Under the lower circuit board of a small robot, four posts end in threaded studs. This piece fastens one of them.

1. The stud is M3 and reaches 4.4 mm below the board's underside, through a 3.2 mm hole. Its end must not stick out, since hands pick the robot up from below.
2. The board's edge is 3.5 mm from the stud's axis. The piece must not overhang it.
3. The floor is 14.9 mm below the board; keep at least 8 mm free above the floor.
4. It carries up to 12 N along the stud.
5. It is tightened once with a small spanner, indoors, and 20,000 are used a year.

A standard M3 nut is about 2.4 mm high and would leave 2 mm of stud showing. This one is 4.5 mm long, so the 4.4 mm stud ends 0.1 mm inside it. That leaves 10.4 mm above the floor.

It is turned and parted off from brass hexagon bar and tapped M3 right through, so it has no blind hole to clear of chips. The bar is 4.7 mm across flats: its corners reach 2.7 mm from the axis, 0.8 mm inside the board's edge, and the wall outside the thread is 0.85 mm at the flats. With about 4 mm of full thread engaged, 12 N is a very light load.

The corners are chamfered at both ends, so either end can face the board.

The model, in build123d:

```python
"""Standoff nut."""

import math
from build123d import *

STANDOFF_AF = 4.7
STANDOFF_NUT_L = 4.5
STANDOFF_CHAMFER = 0.4


def hexagon_post(af, length):
    """Hexagon bar from z = 0 with its corners chamfered at both ends."""
    corner = af / math.sqrt(3)
    with BuildPart() as post:
        with BuildSketch():
            RegularPolygon(corner, 6)
        extrude(amount=length)
        with BuildSketch(Plane.XZ):
            Polygon((0, 0), (af / 2 - 0.05, 0), (af / 2 - 0.05 + 2 * STANDOFF_CHAMFER, 2 * STANDOFF_CHAMFER),
                    (af / 2 - 0.05 + 2 * STANDOFF_CHAMFER, length - 2 * STANDOFF_CHAMFER), (af / 2 - 0.05, length), (0, length), align=None)
        revolve(axis=Axis.Z, mode=Mode.INTERSECT)
    return post.part


with BuildPart() as nut:
    add(hexagon_post(STANDOFF_AF, STANDOFF_NUT_L))
    Hole(1.5)  # M3

result = nut.part
```
